A delivery robot's laser scanner looks out through a slot between the body's top cover and the load deck. Four of these parts hold the slot open.

- The scanner's head rises 21 mm above the cover and must not touch the deck.
- The deck should stay as low as that allows.
- An M10 screw passes down through deck, part and cover into a steel post of 25 mm diameter below.
- The deck carries 1,000 N, which an uneven load may put on one part.
- The nearest part stands 144 mm from the scanner's axis and should hide as little of its view as it can.
- Indoor use; the part is in plain sight.
- Yearly need: 480.

The height follows from the scanner: 23 mm leaves 2 mm over its head and raises the deck no further.

The diameter is a compromise. At 25 mm the part matches the post below, so the cover is clamped between equal faces. At 144 mm it hides 2 x atan(12.5/144), about 10° of the scan. A thicker one would hide more.

Strength is no issue. With a 10.5 mm bore and 0.5 mm chamfers, each end face has about 366 mm², so 1,000 N gives 2.7 MPa.

It is cut from 6061 bar of the finished diameter, drilled through and faced to length on a lathe. Length is the size that matters, since four equal spacers keep the deck flat. Black anodising gives a hard, thin finish that hardly changes the length.

CAD program (CadQuery, mm):

```python
"""Deck spacer."""

import cadquery as cq

DECK_TOP, DECK_T = 275, 12
SKIRT_Z1 = 240
POST_D = 25
SPACER_BORE = 10.5
SPACER_L = DECK_TOP - DECK_T - SKIRT_Z1
EDGE = 0.5  # lead-in chamfer

result = (
    cq.Workplane("XY")
    .circle(POST_D / 2)
    .extrude(SPACER_L)
    .edges("%CIRCLE")
    .chamfer(EDGE)
    .cut(cq.Workplane("XY").circle(SPACER_BORE / 2).extrude(SPACER_L))
)
```
